- Ties a hoist's lowering lever to the farther rope grip, one on each side. Needed: 2,400 a year, half for the left and half for the right.
- Two pins, 98.8 mm apart, each with a 10 mm end that passes through this part and is secured to it.
- Sideways room: from the pins' shoulders at 20.5 mm to the case wall at 26.5 mm from the mid-plane, pin ends included.
- Load: 16 kN along the line of the pins. It peaks near the 38.5° stop below, where a hand force of 440 N, 1.3 m up the lever, works against the two links on an arm of only 18 mm.
- It also limits the lever's swing. A 13.9 mm cross pin in the lever circles the first pin at 29 mm radius. It must be stopped at 38.5° and at 100.7° below the line to the second pin, and run free between.
- Oily, outdoors.

Six millimetres of room, pin ends included, asks for a flat plate with flush fastenings. It is 5 mm thick, and the pins are riveted into countersinks, so nothing stands out toward the wall. The 10 mm holes are countersunk from both faces. One shape then serves left and right, and the inner countersink clears the radius at the pin's shoulder.

The smaller eye has a 10 mm radius. Its section is about 48 mm² after the countersinks, so 16 kN gives 330 MPa. That and the blows of the stop call for 450 HB wear plate, laser cut.

The swing stops are part of the outline: two horns with tips of 6 mm radius, one at each end of the cross pin's arc. The hollows beside them have a 7.1 mm radius, so the pin lands on a matching curve and not on a point. No extra stop parts are needed.

CAD program (FreeCAD, mm):

```python
"""Reverse link. Straight from pin to pin; two horns meet the stop pin at the ends of the reverse lever's swing.

It is drawn at its place in the hoist's side view: x runs toward the load, y up from the rope.
The first pin is at (371.2, 86.1), the second at (466.5, 60). The plate lies from z = 0 to 5; z = 0 is not the hoist's mid-plane.
"""

from math import acos, asin, atan2, cos, degrees, isclose, radians, sin
import FreeCAD as App
import Part
from FreeCAD import Vector


def lean(length, angle):
    """A step in the side view that leans by angle from upright toward the load."""
    return Vector(length * sin(radians(angle)), length * cos(radians(angle)), 0)


def heading(a, b):
    return degrees(atan2(b.y - a.y, b.x - a.x))


def hinged(a, to_a, b, to_b):
    """The pin that joins two links from a and b, on the left of the way from a to b."""
    span = (b - a).Length
    return a + lean(to_a, 90 - heading(a, b) - degrees(acos((span**2 + to_a**2 - to_b**2) / (2 * span * to_a))))


LEVER_SHAFT = Vector(78, 38, 0)
CRANK_SHAFT = Vector(137, 0, 0)
PLATE = 5
PIN_D = 14
RIVET_D = 10
RIVET_SINK = 1
FORWARD_LEAN, FORWARD_SWING = 33.5, 70  # it is drawn at the end of its swing toward the load
DRIVE_ARM = 30
THROW, CRANK_ARM, CRANK_LEAN, EYE_R = 33, 76, 11.5, 12.5
DRIVE_PINS = LEVER_SHAFT + lean(DRIVE_ARM, FORWARD_LEAN), CRANK_SHAFT + lean(CRANK_ARM, CRANK_LEAN)
DRIVE_LINK = (DRIVE_PINS[1] - DRIVE_PINS[0]).Length
BLOCKS, CAM_PITCH = (Vector(358.5, -40, 0), Vector(542.5, -40, 0)), 76  # the pivots nearer the load
LONG_PIVOTS = (BLOCKS[0], BLOCKS[1] - Vector(CAM_PITCH, 0, 0))
CONTROL = Vector(0, 100, 0)
REVERSE_LEAN = 26
REVERSE_PITCH = 14.5
REVERSE_PINS = [LONG_PIVOTS[0] + CONTROL + lean(reach, REVERSE_LEAN) for reach in (0, 2 * REVERSE_PITCH)]
REAR_CONTROL, LINK_EYE_R, HORN_R = LONG_PIVOTS[1] + CONTROL, 10, 6


def belt(*discs):
    """The outline of a belt laid anticlockwise round (centre, radius) discs; a negative radius is a hollow corner."""
    following = discs[1:] + discs[:1]
    runs = []
    for (a, ra), (b, rb) in zip(discs, following):
        way = radians(heading(a, b)) + asin((ra - rb) / (b - a).Length)
        out = Vector(sin(way), -cos(way), 0)
        runs.append((a + out * ra, b + out * rb))
    edges = []
    for (start, end), (after, _), (centre, radius) in zip(runs, runs[1:] + runs[:1], following):
        chord = after - end
        middle = centre + Vector(chord.y, -chord.x, 0) * (radius / chord.Length)
        edges.append(Part.LineSegment(start, end).toShape())
        edges.append(Part.Arc(end, middle, after).toShape())
    return Part.Wire(edges)


def crank_lean(forward_lean):
    """How far the crank leans for a lean of the forward lever."""
    return 90 - heading(CRANK_SHAFT, hinged(LEVER_SHAFT + lean(DRIVE_ARM, forward_lean), DRIVE_LINK, CRANK_SHAFT, CRANK_ARM))


SLIDE_TRAVEL = round(THROW * (sin(radians(CRANK_LEAN)) - sin(radians(crank_lean(FORWARD_LEAN - FORWARD_SWING)))), 1)
REVERSE_LINK, NEAREST = (REAR_CONTROL - REVERSE_PINS[1]).Length, REVERSE_PINS[0] + Vector(2 * SLIDE_TRAVEL, 0, 0)
SWUNG_PIN = hinged(NEAREST, 2 * REVERSE_PITCH, REAR_CONTROL, REVERSE_LINK)
REVERSE_SWING = round(heading(NEAREST, SWUNG_PIN) - heading(*REVERSE_PINS) + heading(REVERSE_PINS[1], REAR_CONTROL) - heading(SWUNG_PIN, REAR_CONTROL), 1)  # against its links


def link(outline, ends):
    """Its holes are countersunk from both faces, so that it serves on either side."""
    plate = Part.Face(outline).extrude(Vector(0, 0, PLATE))
    for end in ends:
        plate = plate.cut(Part.makeCylinder(RIVET_D / 2, PLATE, end))
    rims = [
        edge for edge in plate.Edges
        if isinstance(edge.Curve, Part.Circle) and isclose(edge.Curve.Radius, RIVET_D / 2, abs_tol=1e-6)
    ]  # the rims of the rivet holes
    return plate.makeChamfer(RIVET_SINK, rims)


top, stop = REVERSE_PINS[1], (PIN_D + 0.2) / 2
swung = lambda angle: top - lean(2 * REVERSE_PITCH, REVERSE_LEAN + angle)
beyond = degrees(2 * asin((stop + HORN_R + 0.2) / (4 * REVERSE_PITCH)))
outline = belt((top, EYE_R), (swung(beyond), HORN_R), (swung(0), -stop), (swung(-REVERSE_SWING), -stop), (swung(-REVERSE_SWING - beyond), HORN_R),
               (REAR_CONTROL, LINK_EYE_R))

result = link(outline, (top, REAR_CONTROL))
Part.show(result)
```
